- Anchors one screw of a removable plastic side skirt on a robot's steel frame. Wheels are serviced behind the skirt, so the screw is undone often.
- Datum: screw axis where it meets the skirt's inner face; u along the robot, v up along the skirt, w inward, mm. The skirt leans 3°, and so do these axes.
- Skirt: 3 thick, held by an M5 × 8 button screw from outside.
- Frame: the end of a 5 mm cross wall, at u −17.5 to −12.5. Its edge lies at w 5 and is 20 high, centred on v 0. The anchor is welded there.
- Bumper rail below: top at v −12.
- Dry indoor use. Four per robot, 1,200 a year.

The screw sits 12.5 mm beyond the cross wall's face, so something must reach out from the wall's edge and offer a thread. A flat piece of S235 is enough, laser cut and welded on.

Five millimetres fills the space between skirt and wall edge, so the skirt lies flat on the lug. It also takes all the thread that the screw offers: 8 less the skirt's 3. The lug is 20 mm high, like its seat, so it is placed by setting their lower ends flush, and it stays 2 mm above the bumper rail.

At 35 mm long, it covers the wall's thickness at one end and has the hole in its middle. It can therefore be welded either way round. Corners have a 2 mm radius. The M5 thread is tapped after welding, so heat and spatter can't spoil it.

The model, in build123d:

```python
"""Skirt lug. The skirt lies on z = 0."""

from build123d import *

PLATE = 5
LUG_W, LUG_Z = 35, (54, 74)  # lugs for the skirt screws


def level(z):
    """Sketch in x and y; extrudes upward."""
    return Plane.XY.offset(z)


def discs(plane, points, d):
    with BuildSketch(plane, mode=Mode.PRIVATE) as circles:
        with Locations(*points):
            Circle(d / 2)
    return circles.sketch


def pads(plane, points, length, width, radius=0):
    with BuildSketch(plane, mode=Mode.PRIVATE) as rectangles:
        with Locations(*points):
            RectangleRounded(length, width, radius) if radius else Rectangle(length, width)
    return rectangles.sketch


def holes(plane, points, d, depth):
    """Holes that go in against the plane's normal."""
    extrude(discs(plane, points, d), amount=-depth, mode=Mode.SUBTRACT)


with BuildPart() as lug:
    extrude(pads(level(0), [(0, 0)], LUG_W, LUG_Z[1] - LUG_Z[0], 2), amount=-PLATE)
    holes(level(0), [(0, 0)], 5, PLATE)

result = lug.part
```
